Motor leads have to pass a spinning rotor inside a drum, and this part keeps them off it. Take the inside of the drum's front wall as zero.

- The drum's wall has a 38 mm radius, with 14 mm of clear width between two ribs.
- The rotor's rim is 67 mm across and turns from 6.2 to 20.9 mm.
- Three leads of 1.2 mm and a pair of 0.5 mm come outward over the rim, centred at 0.7 mm. They run back along the wall, centred at 37 mm radius, and turn inward again at 22.3 mm. Their bends have a 4 mm radius.
- The leads may be pulled tight and must still not reach the rotor.
- They get warm: allow 100 C.
- A plug behind the rotor lines up on the guide's rear end.
- 5,000 pieces a year.

A lead pulled tight cuts the corner toward the rotor, so there must be solid material on that side. The guide is a block 22.6 mm long and 11 mm wide, glued to the wall, with four channels open to the wall: one for each phase lead and one for the thin pair. Under the leads lies a floor 2 mm thick. Its ends are rounded to 3.2 mm for the leads to bend over. Left plain, each round would stop at the flat face in a sharp edge of 68 degrees, where a lead pulled tight would bear and might be cut. These edges at both ends of every channel's floor therefore have a radius of 0.3 mm, which runs on along the channel's sides to the block's ends. The floor still reaches back to 21.1 mm, 0.2 mm behind the rotor, and the mould's flat half forms the radius without slides.

The block's back follows the drum's 38 mm radius. Its inner face is flat and stands 34.2 mm from the axis, 0.7 mm clear of the rim.

The channels are 1.5 mm wide at a pitch of 2.4 mm. At this volume it is moulded, in PA6 with 30% glass, which stays stiff at 100 C. The walls have 1 degree of draft from the flat face, so a plain two-plate mould without slides will do.

The model, in build123d:

```python
"""Lead guide. Four channels on the drum's wall that keep the leads off the rotor, even when pulled taut; z = 0 faces the rotor, x runs rearward from the guide's middle, 11.3 mm behind the inside of the front wall."""

from build123d import *

EDGE, LEAD_IN = 0.2, 0.3
LENGTH = 40
DRUM_H, FLANGE_PROUD = 26, 4
FRONT_WALL = 1.8
POCKET_D = 76
MOUTH_H = 1.2
PHASE_PADS = [(12, 19), (0, 19), (-12, 19)]
LEAD_D = 1.2
LEAD_R = 37
LEAD_BEND = 4
GUIDE_W, GUIDE_H, GUIDE_L, GUIDE_SLOT, GUIDE_PITCH, GUIDE_DRAFT = 11, 3.8, 22.6, 1.5, 2.4, 1
Z_FACE = LENGTH - FLANGE_PROUD
Z_SEAM = Z_FACE - DRUM_H
Z_LEAD_LOW, Z_LEAD_HIGH = Z_SEAM + MOUTH_H + LEAD_D / 2 + 0.1, Z_FACE - FRONT_WALL - LEAD_D / 2 - 0.1
Z_GUIDE = Z_FACE - FRONT_WALL - GUIDE_L / 2
LANES = [(k - len(PHASE_PADS) / 2) * GUIDE_PITCH for k in range(len(PHASE_PADS) + 1)]  # across the guide; the thin pair shares the last

bend = LEAD_BEND - LEAD_D / 2 - EDGE
with BuildPart() as guide:
    with BuildSketch():
        RectangleRounded(GUIDE_L, GUIDE_W, LEAD_IN)
    extrude(amount=GUIDE_H, taper=GUIDE_DRAFT)
    with BuildSketch(), Locations([(0, lane) for lane in LANES]):
        Rectangle(2 * GUIDE_L, GUIDE_SLOT)
    extrude(amount=GUIDE_H, taper=-GUIDE_DRAFT, mode=Mode.SUBTRACT)
    with BuildSketch(Plane.XZ):
        with Locations((Z_GUIDE - (Z_LEAD_LOW + Z_LEAD_HIGH) / 2, LEAD_R - LEAD_BEND - POCKET_D / 2 + GUIDE_H)):
            SlotCenterToCenter(Z_LEAD_HIGH - Z_LEAD_LOW - 2 * LEAD_BEND, 2 * bend)
        Rectangle(GUIDE_L, GUIDE_H, align=(Align.CENTER, Align.MIN), mode=Mode.INTERSECT)
    extrude(amount=GUIDE_W / 2 - LEAD_IN, both=True)
    fillet([e for e in guide.edges(Select.LAST) if e.length > GUIDE_L / 2 and 0 < e.center().Z < bend], LEAD_IN)
    fillet([e for e in guide.edges() if e.center().Z < 0.01 and abs(e.center().X) < GUIDE_L / 2 - 1
            and GUIDE_SLOT / 2 < e.length < GUIDE_SLOT], LEAD_IN)  # the floor's ends, where taut leads bear; it runs on along the channels' sides
    with Locations((0, 0, GUIDE_H - POCKET_D / 2)):
        Cylinder(POCKET_D / 2, 2 * GUIDE_L, rotation=(0, 90, 0), mode=Mode.INTERSECT)

result = guide.part
```
